This part carries three spray nozzles out to one side of a drone and is also the pipe that feeds them, at up to 5 bar. Distances are from the leg that it swings on: a 9.6 mm socket runs from its floor at 36 to 56 mm, with an O-ring for 9.5 mm pipe at 40 and an M3 cross screw at 49.9 whose axis lies 5.8 mm under the pipe's; nozzle holders for 9.5 mm pipe, 24 mm long and 55 g each, sit at 165, 598 and 1,031 and draw through 4 mm spigots from below; a brace from higher up the same leg holds it at 617, but only up and down; a glued plug, 10 mm deep, shuts its outer end. Allow 3 g of shaking and farm chemicals; 120 a year.

Since the holders fit 9.5 mm pipe, a plain 3/8 inch tube does both jobs. It is of 316 stainless steel, cut to 1,009 mm, weighs 0.32 kg, and ends 14 mm past the last nozzle, just clear of its holder.

At 5 bar the tube is pushed out of its socket with 36 N. A notch across the underside, 0.55 mm deep and 13.9 mm from the inner end, lets the cross screw lie in it as a cotter. The screw then goes in only with the tube home and its holes facing down. The 1.6 mm wall leaves 1.05 mm under the notch.

Three 4.2 mm holes go through the lower wall only, at 129, 562 and 995 mm from the inner end. The outer edges are chamfered 0.4 mm so that they don't cut the O-ring. At 3 g the overhang beyond the brace gives 1.66 N m, or 24 MPa on the full tube and under 45 MPa at the middle nozzle's hole. Fore and aft the brace doesn't help: tube, water, nozzles and half the brace, some 0.55 kg centred 0.51 m beyond the socket's mouth, give 8.3 N m there, or 121 MPa. That is the worst case, and still under two thirds of the 205 MPa at which 316 yields. About the leg the same load makes 9.2 N m, and the lock that keeps the boom spread holds over 10 N m.

Anodised 6061 would save 0.2 kg, but the film hardly reaches into a 6.3 mm bore a metre long, so the inside, which carries the chemicals, would be as good as bare, and copper fungicides pit bare aluminium. 316 stands them inside and out with no coating. The plug's designer is asked for 316 in the same size, since an aluminium plug would corrode the faster for touching it. The tube must still be flushed with clean water at the end of each day's spraying, because chlorides that dry in it can pit 316 too.

The part in CadQuery (millimetres):

```python
"""Boom. The boom is the pipe: one hole over each nozzle. The cross screw (NOSE_SCREW) lies in its notch and holds it in the socket against the pressure.
x runs outward from the tube's inner end, 36 mm from the leg, and z up. NOSE_SCREW is measured level and plumb from the leg, from which the boom rises by 1.5 degrees."""

import math

import cadquery as cq

INCH = 25.4
LEAD_IN = 0.4
BOOM_D = 3 / 8 * INCH
BOOM_WALL = 1.6  # of 316 stainless steel: anodising would hardly reach into the bore
BOOM_RISE = 1.5
NOZZLES = 3
NOZZLE_FIRST = 165
NOZZLE_PITCH = 433
BOOM_OVER = 14
BOOM_HOLE = 4.2
NOZZLE_X = [NOZZLE_FIRST + k * NOZZLE_PITCH for k in range(NOZZLES)]
BOOM_FROM = 36
NOSE_SCREW = (50, -4.5)
BOOM_NOTCH_D, BOOM_NOTCH_DEPTH = 3 / 16 * INCH, 0.55  # across the boom's underside, for the cross screw


def tube(d, wall, length):
    """A tube along x from 0."""
    return cq.Workplane("YZ").circle(d / 2).circle(d / 2 - wall).extrude(length)


RISE = math.radians(BOOM_RISE)
BOOM_TO = NOZZLE_X[-1] + BOOM_OVER
BOOM_NOTCH_X = NOSE_SCREW[0] * math.cos(RISE) + NOSE_SCREW[1] * math.sin(RISE) - BOOM_FROM

piece = (
    tube(BOOM_D, BOOM_WALL, BOOM_TO - BOOM_FROM)
    .edges("%CIRCLE")
    .edges(cq.selectors.RadiusNthSelector(-1))
    .chamfer(LEAD_IN)
)
nozzle_holes = (
    cq.Workplane("XY")
    .pushPoints([(x - BOOM_FROM, 0) for x in NOZZLE_X])
    .circle(BOOM_HOLE / 2)
    .extrude(-BOOM_D)
)
notch = (
    cq.Workplane("XZ")
    .center(BOOM_NOTCH_X, BOOM_NOTCH_DEPTH - (BOOM_D + BOOM_NOTCH_D) / 2)
    .circle(BOOM_NOTCH_D / 2)
    .extrude(BOOM_D / 2, both=True)
)

result = piece.cut(nozzle_holes).cut(notch)
```
